Needed: the back of a grill's base, which also closes two hollow hinge towers. Datum: x from the middle (right positive, seen from the front), z up from the underside, f forward from the outer rear face; mm.

- Towers span x = ±54 to ±126.5. With this part's caps on, their tops are 152.5 high at the rear and fall 11° over about 56 towards the front.
- Between them a deck, top at z = 53, sheds spills over the back.
- The base's floor, top at z = 1.5, lies under this part. M5 feet are screwed up through it at (x ±86, f 13).
- M20 cable gland at (x -100, z 19). An M4 cord clamp stands on the floor at (x -113, f 53).
- Terminal block, two M4 fixings 42 apart, centred at (-35, 27). M4 earth points at (10, 18) and (45, 18).
- Warm air leaves high in the towers.
- 1,000 a year.

One folded piece can close the base, both towers and their tops, which saves two separate caps and their seams. I use 1.5 mm stainless 304, laser cut. The floor flange is folded first, then the two caps, and the piece is welded to the towers and, in a tight seam, to the deck's rear edge: spills cross that joint, and the terminal block sits below it.

Between the towers the panel stops at 53 mm, level with the deck, so nothing dams the spills. Beside that gap two uprights run on and fold forward at the 11° slope.

The flange on the floor is 27 mm deep and carries pressed-in M5 nuts for the rear feet. A 29 mm wide tongue runs on from it to reach the cord clamp's stud. The block, the earth points and the clamp get pressed-in M4 studs in 4 mm holes, so one person can fit their nuts from inside. The gland's hole is 20.3 mm.

Each tower has four 40 × 4 mm slots between 84 and 136 mm up, where the warm air collects.

The model, in CadQuery:

```python
"""Rear panel. Closes both towers and the base, and folds forward into the towers' caps.

x and z are the brief's; y runs back from the outside of the base's front wall, so f = BACK - y.
"""

from math import cos, radians, sin, tan
import cadquery as cq

T = 1.5  # thickness and inside radius of the sheet
RELIEF = 0.5
CLINCH_HOLE = 6.4
STUD_HOLE = 4
GLAND_HOLE = 20.3
HALF = 128
WALL_H = 70
BACK = 338  # outside of the rear panel
LEAN = 11  # of the towers' fronts and caps
REAR_FEET = [(-86, 325), (86, 325)]  # as far back as the floor reaches
VENT = (40, 4)
VENT_PITCH = (50, 16)
OUTLET_AT, OUTLET_COUNT = (85, 110), 4  # warm air leaves high in the backs of the towers
BLOCK_AT = (-35, 27)
BLOCK_SPAN = 42
BLOCK_HOLES = [(BLOCK_AT[0] + s * BLOCK_SPAN / 2, BLOCK_AT[1]) for s in (1, -1)]
BASE_EARTHS = [(10, 18), (45, 18)]  # beside it: one stud for the cord's core, one for the lead to the lid
CORD_AT = (-100, 19)
CORD_CLIP_Y = 285
CORD_CLIP_REACH = 13
CORD_CLIP = (CORD_AT[0] - CORD_CLIP_REACH, CORD_CLIP_Y)
TOWER_OUT, TOWER_IN, TOWER_Y, TOWER_H = HALF - T, 54, 268, 152.5
DECK_Z = 53
FLANGE_W = 27
SLOPE = tan(radians(LEAN))


def bent(start, bend, end, t=T, r=T):
    """Section of sheet with one bend to the left; the points run along the middle of its thickness."""
    start, bend, end = cq.Vector(*start), cq.Vector(*bend), cq.Vector(*end)
    a = cq.Vector(0, 0, 1).cross((bend - start).normalized())
    b = cq.Vector(0, 0, 1).cross((end - bend).normalized())
    miter = (a + b) * (t / 2 / (1 + a.dot(b)))
    a, b = a * (t / 2), b * (t / 2)
    inner, outer = bend + miter, bend - miter
    outline = [start - a, outer, end - b, end + b, inner, start + a, start - a]
    return (
        cq.Sketch()
        .polygon([(p.x, p.y) for p in outline])
        .vertices(cq.selectors.NearestToPointSelector(inner.toTuple()))
        .fillet(r)
        .reset()
        .vertices(cq.selectors.NearestToPointSelector(outer.toTuple()))
        .fillet(r + t)
        .reset()
    )


y = BACK - T / 2
lean = radians(LEAN)
corner = (y, TOWER_H - T / 2 / cos(lean) - T / 2 * SLOPE)
cap = ((corner[0] - TOWER_Y) * cos(lean) - (corner[1] - WALL_H) * sin(lean)) / cos(2 * lean)
cap_end = (corner[0] - cap * cos(lean), corner[1] - cap * sin(lean))

# flange on the floor
flange = (
    cq.Workplane("YZ")
    .placeSketch(bent((BACK - FLANGE_W, 1.5 * T), (y, 1.5 * T), (y, DECK_Z)))
    .extrude(TOWER_OUT - T - RELIEF, both=True)
)

# and a tongue for the cord's clip
tongue_l = BACK - FLANGE_W - CORD_CLIP_Y + 8
tongue = (
    cq.Workplane("XY", origin=(CORD_CLIP[0] + CORD_CLIP_REACH / 2, BACK - FLANGE_W - tongue_l / 2, T))
    .rect(CORD_CLIP_REACH + 16, tongue_l)
    .extrude(T)
    .edges("|Z and <Y")
    .fillet(4)
)

back = cq.Workplane("XY", origin=(0, y, 3 * T + RELIEF)).box(
    2 * TOWER_OUT, T, DECK_Z - 3 * T - RELIEF, centered=(True, True, False)
)

# caps
caps = (
    cq.Workplane("YZ", origin=(TOWER_IN, 0, 0))
    .placeSketch(bent((y, DECK_Z), corner, cap_end))
    .extrude(TOWER_OUT - TOWER_IN)
    .mirror("YZ", union=True)
)

rear = cq.Workplane("XZ", origin=(0, BACK, 0))
gland = rear.pushPoints([CORD_AT]).circle(GLAND_HOLE / 2).extrude(T)
studs = (
    cq.Workplane("XZ", origin=(0, BACK, 0))
    .pushPoints(BASE_EARTHS + BLOCK_HOLES)
    .circle(STUD_HOLE / 2)
    .extrude(T)
)
outlets = (
    cq.Workplane("XZ", origin=(0, BACK, OUTLET_AT[1]))
    .rarray(2 * OUTLET_AT[0], VENT_PITCH[1], 2, OUTLET_COUNT)
    .slot2D(*VENT)
    .extrude(T)
)
feet = cq.Workplane("XY", origin=(0, 0, T)).pushPoints(REAR_FEET).circle(CLINCH_HOLE / 2).extrude(T)
clip = cq.Workplane("XY", origin=(0, 0, T)).pushPoints([CORD_CLIP]).circle(STUD_HOLE / 2).extrude(T)

result = (
    flange.union(tongue)
    .union(back)
    .union(caps)
    .cut(gland)
    .cut(studs)
    .cut(outlets)
    .cut(feet)
    .cut(clip)
)
```
